Background: in a robot's forearm, a motor turns a long hollow shaft through one pair of spur gears. A second shaft runs inside the first and needs support at the same place. This is the gear on the outer shaft.

Positions run forward from the outer shaft's rear end:
- Shaft 40.02 mm in diameter, with a key 6 mm wide and 16 mm long, 1.5 mm proud, centred at +10.
- A 40 by 68 mm ball bearing starts at +22. Its inner ring must be held forward against the shaft's shoulder. It sits in a wall, behind a retaining ring of 59 mm bore. The wall's face is at +16 within a diameter of 84 mm, and at +13 outside it.
- The inner shaft's bearing, 25 by 47 by 8 mm, lies from −10 to −2 and must be free to slide.
- Another gear's face is at −12.
- Motor axis 90 mm away, reduction 1.5:1; peak 23 N m here, 2,500 rpm, in grease.
- It must come off for service. 12 a year.

Three jobs share this gear: driving the shaft, clamping one bearing and housing another. With 90 mm centres and 1.5:1, module 2 gives 36 and 54 teeth. The peak tooth force is only 23 / 0.054 = 430 N, so a 20 mm face is ample.

The toothed rim lies from −10 to +10. A hub of 48 mm diameter goes on 12 mm to the front, passes through the retaining ring and presses on the bearing's inner ring. In the rear face a recess of 47.03 mm, 10 mm deep, lets the inner shaft's bearing slide as the shafts warm up.

The 39.98 mm bore is shrunk on to the shaft, with a keyway as well. Since it then sits tight, two M8 threads on a 72 mm circle take a puller. It is 16MnCr5, turned, broached, hobbed and case-hardened; bore and recess are ground last, as both are bearing-grade fits.

The part in CadQuery (millimetres):

```python
"""The outer shaft's gear. z runs forward from its rear face, which lies 10 mm behind the shaft's rear end.
Its hub holds the bearing's inner ring against the shaft's shoulder. The inner shaft's bearing floats in its rear face."""

import math
import cadquery as cq


def polar(radius, angle):
    return radius * math.cos(math.radians(angle)), radius * math.sin(math.radians(angle))


def ring(circle_d, count, first=None):
    """Points on a bolt circle; they straddle the x axis unless the first one's angle is given."""
    first = 180 / count if first is None else first
    return [polar(circle_d / 2, first + 360 * k / count) for k in range(count)]


LEAD_IN = 0.8
HOUSING_FIT = 0.02
FLOAT_PLAY = 0.03
KEY_WIDTH, KEY_PROUD = 6, 1.5  # DIN 6885; proud is how far a key stands out of its shaft
B16005_OUTSIDE = 47
BULKHEAD = (-128, -104)
SHAFT_BEARING_X = BULKHEAD[0] + 6
WRIST_MODULE = 2
WRIST_WHEEL_TEETH = 54
WRIST_GEAR_WIDTH = 20
J4_SHAFT_D = 40
J4_SHAFT_REAR = -144
J4_SHAFT_GEAR = -154
PULLER_HOLES = ring(72, 2)
J4_HUB_D = 48
WHEEL_RECESS = J4_SHAFT_REAR - J4_SHAFT_GEAR


def turn(profile):
    """Revolves corners (diameter, height) about the z axis."""
    points = [(d / 2, z) for d, z in profile]
    return cq.Workplane("XZ").polyline(points).close().revolve(360, (0, 0, 0), (0, 1, 0))


def seat(d, depth):
    """A bore that centres something, with its lead-in."""
    return turn([(0, 0), (d + 2 * LEAD_IN, 0), (d, LEAD_IN), (d, depth), (0, depth)])


PRESSURE_ANGLE, BACKLASH = math.radians(20), 0.06  # backlash in modules


def spur(module, teeth, backlash=BACKLASH):
    """The outline of an involute wheel, with a tooth on the x axis."""
    pitch_r = module * teeth / 2
    base, root, tip = pitch_r * math.cos(PRESSURE_ANGLE), pitch_r - 1.25 * module, pitch_r + module
    foot = root + module / 2

    def half(r):
        roll = math.acos(base / r)
        return math.degrees((math.pi / 2 - backlash) / teeth + math.tan(PRESSURE_ANGLE) - PRESSURE_ANGLE - math.tan(roll) + roll)

    def on_flank(middle, side, r):
        return polar(r, middle + side * half(r))

    def on_fillet(middle, side, up, out):
        return polar(root + up * (foot - root), middle + side * (half(foot) + math.degrees(out * (foot - root) / root)))

    outline = cq.Workplane("XY").moveTo(*on_fillet(0, -1, 0, 0.6))
    for k in range(teeth):
        middle = 360 * k / teeth
        if k:
            outline = outline.lineTo(*on_fillet(middle, -1, 0, 0.6))
        outline = (
            outline
            .threePointArc(on_fillet(middle, -1, 0.3, 0.25), on_flank(middle, -1, foot))
            .threePointArc(on_flank(middle, -1, pitch_r), on_flank(middle, -1, tip))
            .threePointArc(polar(tip, middle), on_flank(middle, 1, tip))
            .threePointArc(on_flank(middle, 1, pitch_r), on_flank(middle, 1, foot))
            .threePointArc(on_fillet(middle, 1, 0.3, 0.25), on_fillet(middle, 1, 0, 0.6))
        )
    return outline.close()


def keyed_bore(d, start, end, lead=0.5):
    """A bore with its keyway toward +x."""
    bore = turn([(0, start), (d + 2 * lead, start), (d, start + lead), (d, end - lead), (d + 2 * lead, end), (0, end)])
    reach = d / 2 + KEY_PROUD + 0.3
    keyway = cq.Workplane("XY", origin=(0, 0, start)).box(reach, KEY_WIDTH, end - start, centered=(False, True, False))
    return bore.union(keyway)


hub = SHAFT_BEARING_X - J4_SHAFT_GEAR - WRIST_GEAR_WIDTH

wheel = spur(WRIST_MODULE, WRIST_WHEEL_TEETH).extrude(WRIST_GEAR_WIDTH)
wheel = wheel.union(cq.Workplane("XY").workplane(offset=WRIST_GEAR_WIDTH).circle(J4_HUB_D / 2).extrude(hub))
wheel = wheel.cut(seat(B16005_OUTSIDE + FLOAT_PLAY, WHEEL_RECESS))
wheel = wheel.cut(keyed_bore(J4_SHAFT_D - HOUSING_FIT, WHEEL_RECESS, WRIST_GEAR_WIDTH + hub, 0.2))
wheel = wheel.cut(cq.Workplane("XY").pushPoints(PULLER_HOLES).circle(8 / 2).extrude(WRIST_GEAR_WIDTH))

result = wheel
```
